Four main bars cross the top of a switchgear column, and one of these parts holds them at each side. Take x inward from the side rails' inner face, y from the frame's front, z from the bars' middle.

The bars are 10 thick and 80 high, on edge, centred at y 315, 425, 535 and 645. The rails are 2 mm steel, 50 high, at z ±125, with 3.7 holes at y 275 and 700 among others.

On the bars, fishplates need x 0 to 60, and a riser's end comes to x 72.5. On one side another riser crosses at y 320 to 326, z -130 to -70.

A 63 kA peak pushes neighbouring phases apart with 0.2 x 63² x 0.866 / 110 = 6.25 N/mm. Each support takes 300 mm of bar, so 1.9 kN a bar. The bars carry 1600 A at 400 V. 1,000 a year.

Bars at 400 V are held from earthed rails, so the part is an insulator: glass-polyester moulding compound, pressed in one piece with its bosses and slots.

A 10 mm plate stands at x 60.5 to 70.5, between fishplates and riser. All four bars pass through it, so the phases' pushes largely cancel within the plate instead of reaching the rails. The slots are 10.6 x 80.6 at their wider end. Above and below each slot 21.5 mm remains: 1,875 / (2 x 21.5 x 10) = 4.4 MPa.

Four bosses, 26 across at the plate, carry it on the rails. They are bored 15 wide down to a 4 mm floor, so short screws reach the rail.

Between the bosses the plate is only 124 high, and the crossing riser passes 8 under it. The upper half repeats the lower, so one part serves both sides.

The part in CadQuery (millimetres):

```python
"""Main support. Its four bosses bear on the depth rails at x = 0; the bars' middle is z = 0.
Here x runs outward, so the whole part lies at negative x."""

import cadquery as cq

DEPTH_RAIL_Z = (25, 1925, 2175)
FRAME_CLEAR = 5.5
MAIN_T, MAIN_H, MAIN_Z, MAIN_Y = 10, 80, 2050, (315, 425, 535, 645)  # L1, L2, L3, N
MAIN_SUPPORT_Y, MAIN_SUPPORT_OUT = (275, 700), 70.5  # the fishplates' 60 from the rails stays free


def at_x(x):
    """Workplane with the coordinates y, z; it faces +x."""
    return cq.Workplane("YZ", origin=(x, 0, 0))


def main_support_feet():
    return [(y, z - MAIN_Z) for y in MAIN_SUPPORT_Y for z in DEPTH_RAIL_Z[1:]]


rise, (near, far) = DEPTH_RAIL_Z[2] - MAIN_Z, MAIN_SUPPORT_Y
feet, inner, outer = main_support_feet(), -MAIN_SUPPORT_OUT, 10 - MAIN_SUPPORT_OUT
upper = [(far + 15, rise + 15), (far - 15, rise + 15), (far - 15, 62), (near + 15, 62), (near + 15, rise + 15), (near - 15, rise + 15)]
corners = upper + [(y, -z) for y, z in upper[::-1]]
outline = cq.Sketch().polygon([*corners, corners[0]]).vertices().fillet(6)

plate = at_x(inner).placeSketch(outline).extrude(outer - inner, taper=1)
bosses = at_x(outer).pushPoints(feet).circle(26 / 2).extrude(-outer, taper=1)
bores = at_x(inner).pushPoints(feet).circle(15 / 2).extrude(-4 - inner, taper=1)
holes = at_x(-4).pushPoints(feet).circle(FRAME_CLEAR / 2).extrude(4)
slots = (
    at_x(outer)
    .pushPoints([(y, 0) for y in MAIN_Y])
    .rect(MAIN_T + 0.6, MAIN_H + 0.6)
    .extrude(inner - outer, taper=1)
)

result = plate.union(bosses).cut(bores).cut(holes).cut(slots)
```
